This cup is the base of a hob's 3.8 kW burner: it holds the gas jet, carries the burner head and anchors the dish that clamps the glass. Heights are from its seat on the tray, angles anticlockwise from the right.

- Tray: 0.6 mm sheet, two M4 screws from below, 11 mm left and right of the axis.
- Feed: M12 x 1 union for a 7 mm tube, facing front, axis 13.4 mm up, face 40.5 mm from the burner axis.
- Jet: M6 x 0.75, upright on the axis, seated 23.4 mm up.
- Backing and dish: rest 48.6 mm up; M4 screws 31 mm left and right.
- Electrode (225°) and thermocouple (45°): 31 mm out, 5 mm bodies, 7 x 2 mm collars flush at 48.6 mm. The thermocouple's 2 mm lead carries a 7 mm plug.
- Head: stands 50.7 mm up on a 49 mm circle and is earthed there. Its 22.4 mm throat reaches down to 32.2 mm; a 5 mm key at 135° reaches 48.6 mm. Air enters from above.
- Glass hole: 86 mm.
- Tight at 150 mbar; 60,000 a year.

So many seats at different heights and angles suit a casting. The cup is die cast in aluminium A380 with 2.4 mm walls, then drilled and tapped. A slide forms the gas inlet.

The bowl is open at the top, 47 mm wide at the rim, so air can drop in around the throat. The bare rim carries and earths the head. Four ribs inside guide the throat with about 0.4 mm of play, and their tops slope inward so the head finds its place. A notch in the rim takes the key.

Four ears, 11 mm wide and 7 mm deep, carry the dish screws and the probes, and pass the glass hole at 37 mm radius. A closed seat would not let the thermocouple's plug through, so that seat is a fork: a slot 2.9 to 3.6 mm wide admits the lead from the side. Two feet, tapped M4, stand on the tray.

The part in CadQuery (millimetres):

```python
"""Wok cup. Its seat on the tray lies at z = 15.6, so z is 15.6 more than the height above the seat."""

from math import cos, radians, sin, tan
import cadquery as cq

TOP = 58


class WOK:  # 3.8 kW
    ring = 31
    throat = 9
    probes = (225, 45)


DISH_T = 0.8
DISH_Z = TOP + 7
CUP_TOP = DISH_Z - DISH_T
PLATEAU = DISH_Z + DISH_T
HEAD_WALL = 2.2
CUP_WALL, CUP_FOOT, EAR_W, EAR_T, GATE_PAD = 2.4, 11, 11, 7, (5, 2.8)
CUP_RIM, RIB_T, LEAD_IN, FOOT_W, KEY_ANGLE, M4_TAP, M4_DRILL = PLATEAU + 0.5, 4.4, (3.5, 4.5), 5.4, 135, 8.6, 10
JET_Z = 39
JET_THREAD = (6, 0.75)
JET_TAP = 8.8
PROBE_D = 5
COLLAR_D = 7
COLLAR_T = 2
LEAD_SLOT = 3.6
PASSAGE = 4.5
SOCKET_D = 7.1
FEED_Z = 29
UNION, UNION_TAP, UNION_SEAT, UNION_SOCKET = (12, 1), 8.5, 10, 16  # depths from the port's face
M4 = (4, 0.7)
POINT = tan(radians(31))  # slope of a drill's point
OLIVE_CONE = 60
CONE_MOUTH = 9.2
OLIVE_SLOPE, CONE_DEPTH = tan(radians(OLIVE_CONE / 2)), UNION_SEAT + (UNION[0] - UNION[1] - CONE_MOUTH) / 2 * POINT
TRAY_T = 0.6
TRAY_LOW = 5
SEAT_RISE = 10
SEAT_TOP = TRAY_LOW + TRAY_T + SEAT_RISE


def turned(profile):
    """A solid of revolution about Z, from (radius, z) corners."""
    return cq.Workplane("XZ").polyline(profile).close().revolve(360, (0, 0, 0), (0, 1, 0))


def cone(d0, d1, z0, z1):
    return turned([(0, z0), (d0 / 2, z0), (d1 / 2, z1), (0, z1)])


def tapped(size, tap, depth):
    """A tapped hole from z = 0 downward; size is the thread's diameter and pitch."""
    r, core = size[0] / 2, (size[0] - size[1]) / 2
    return turned([(0, 0), (r, 0), (r, -tap), (core, -tap), (core, -depth), (0, -depth - core * POINT)])


def polar(r, angle):
    return r * cos(radians(angle)), r * sin(radians(angle))


def to_front(solid, y=0):
    """Turns a solid's +Z to the front, at the height of the feed."""
    return solid.rotate((0, 0, 0), (1, 0, 0), 90).translate((0, y, FEED_Z))


DOWN = (0, 0, -1)
DIAGONALS = (45, 135, 225, 315)


def bowl(b):
    return b.ring - 7.5


def cup_face(b):
    return bowl(b) + UNION_SOCKET + 1


def union_port(depth):
    """The M12 x 1 port of a feed tube, from z = 0 downward, and its passage to that depth."""
    thread, core = UNION[0] / 2, (UNION[0] - UNION[1]) / 2
    mouth, socket, passage = CONE_MOUTH / 2, SOCKET_D / 2, PASSAGE / 2
    return turned([
        (0, 0),
        (thread, 0),
        (thread, -UNION_TAP),
        (core, -UNION_TAP),
        (core, -UNION_SEAT),
        (mouth, -CONE_DEPTH),
        (socket, -CONE_DEPTH - (mouth - socket) / OLIVE_SLOPE),
        (socket, -UNION_SOCKET),
        (passage, -UNION_SOCKET - (socket - passage) * POINT),
        (passage, -depth),
        (0, -depth - passage * POINT),
    ])


def cup_pin(b):
    """The core that the slide draws out of the inlet."""
    length = cup_face(b) - 4
    pin = turned([(0, 0), (5.2, 0), (4.6, 0.4 - UNION_SEAT), (3.3, -UNION_SEAT - 1.5), (3, -UNION_SOCKET + 0.5), (2.05, -UNION_SOCKET - 0.5), (1.4, -length), (0, -length)])
    return to_front(pin, -cup_face(b))


def cup_ear_pins(b):
    probe = [(0, CUP_TOP - EAR_T), (PROBE_D / 2 + 0.1, CUP_TOP - EAR_T), (PROBE_D / 2 + 0.35, CUP_TOP - COLLAR_T), (COLLAR_D / 2 + 0.1, CUP_TOP - COLLAR_T), (COLLAR_D / 2 + 0.25, CUP_TOP), (0, CUP_TOP)]
    return [
        *[turned(probe).translate((*polar(b.ring, a), 0)) for a in b.probes],
        *[cone(2.5, 3.2, CUP_TOP - EAR_T, CUP_TOP).translate((s * b.ring, 0, 0)) for s in (-1, 1)],
    ]


def cup_casting(b):
    """Its rim stands up through the dish, and carries and earths the head."""
    r, low, guide = bowl(b), FEED_Z - CUP_WALL / 2, b.throat + HEAD_WALL
    body = turned([(0, low), (r + CUP_WALL - 1.1, low), (r + CUP_WALL, CUP_TOP), (r + CUP_WALL - 0.1, CUP_RIM), (0, CUP_RIM)])
    for angle in (0, 180, *b.probes):  # ears for the dish's screws and the probes
        ear = (
            cq.Workplane(cq.Plane(origin=(0, 0, CUP_TOP), xDir=(*polar(1, angle), 0), normal=DOWN))
            .center((b.ring + r - 3) / 2, 0)
            .slot2D(b.ring - r + 3 + EAR_W, EAR_W)
            .extrude(EAR_T, taper=2)
        )
        body = body.union(ear)
    body = body.cut(block(b.ring + EAR_W / 2, b.probes[1:], EAR_W, LEAD_SLOT, CUP_TOP - EAR_T, CUP_TOP))  # the thermocouple's seat is a fork: its lead, with the plug on, goes in from the side
    body = body.union(cq.Workplane("XY").box(3, *GATE_PAD).translate((b.ring + EAR_W / 2 - 1, 0, CUP_TOP - GATE_PAD[1] / 2)))

    ribs = block(r, DIAGONALS, 2 * (r - guide + 0.3), RIB_T, low + 1, PLATEAU, 2)  # they guide the head's throat
    cavity = (
        turned([(0, low + CUP_WALL), (r - 1.1, low + CUP_WALL), (r, CUP_RIM), (0, CUP_RIM)])
        .faces("<Z")
        .edges("%CIRCLE")
        .fillet(1)
    )
    body = body.cut(cavity.cut(ribs))
    body = body.cut(cone(2 * guide, 2 * (guide + LEAD_IN[0] + 0.8), PLATEAU - LEAD_IN[1] - 1, PLATEAU))  # their tops slope inward
    body = body.cut(block(r, (KEY_ANGLE,), 8, FOOT_W - 0.2, CUP_TOP, CUP_RIM, -15))  # the notch for the head's key

    inlet = turned([(0, -3), (4.4, -2), (4.4, r - 6), (8.6, r - 2), (8.2, cup_face(b)), (0, cup_face(b))])
    body = body.union(to_front(inlet))
    body = body.union(turned([(0, FEED_Z - 4.6), (3.5, FEED_Z - 4.6), (5.5, FEED_Z), (5, JET_Z), (0, JET_Z)]))
    for x in (-CUP_FOOT, CUP_FOOT):
        body = body.union(cone(8, 8.8, SEAT_TOP, low + 0.5).translate((x, 0, 0)))
        body = body.cut(cone(3.2, 2.5, SEAT_TOP, SEAT_TOP + M4_DRILL - 1).translate((x, 0, 0)))
    for pin in (cup_pin(b), cone(3.6, 4.8, FEED_Z - 1.5, JET_Z), *cup_ear_pins(b)):
        body = body.cut(pin)
    return body


def block(r, angles, length, width, z0, z1, taper=3):
    """Radial blocks with their middles at r, which narrow from z0 to z1, or widen if the taper is negative."""
    blocks = cq.Workplane("XY")
    for angle in angles:
        plane = cq.Plane(origin=(*polar(r, angle), z0), xDir=(*polar(1, angle), 0), normal=(0, 0, 1))
        blocks = blocks.union(cq.Workplane(plane).rect(length, width).extrude(z1 - z0, taper=taper))
    return blocks


b = WOK

cup = cup_casting(b)
cup = cup.cut(to_front(union_port(cup_face(b) - 1), -cup_face(b)))
cup = cup.cut(tapped(JET_THREAD, JET_TAP, JET_Z - FEED_Z).translate((0, 0, JET_Z)))
for s in (-1, 1):
    cup = cup.cut(tapped(M4, M4_TAP, M4_DRILL).rotate((0, 0, 0), (1, 0, 0), 180).translate((s * CUP_FOOT, 0, SEAT_TOP)))
cup = cup.cut(
    cq.Workplane("XY", origin=(0, 0, CUP_TOP))
    .pushPoints([(-b.ring, 0), (b.ring, 0)])
    .circle(M4[0] / 2)
    .extrude(-(EAR_T + 1))
)

result = cup
```
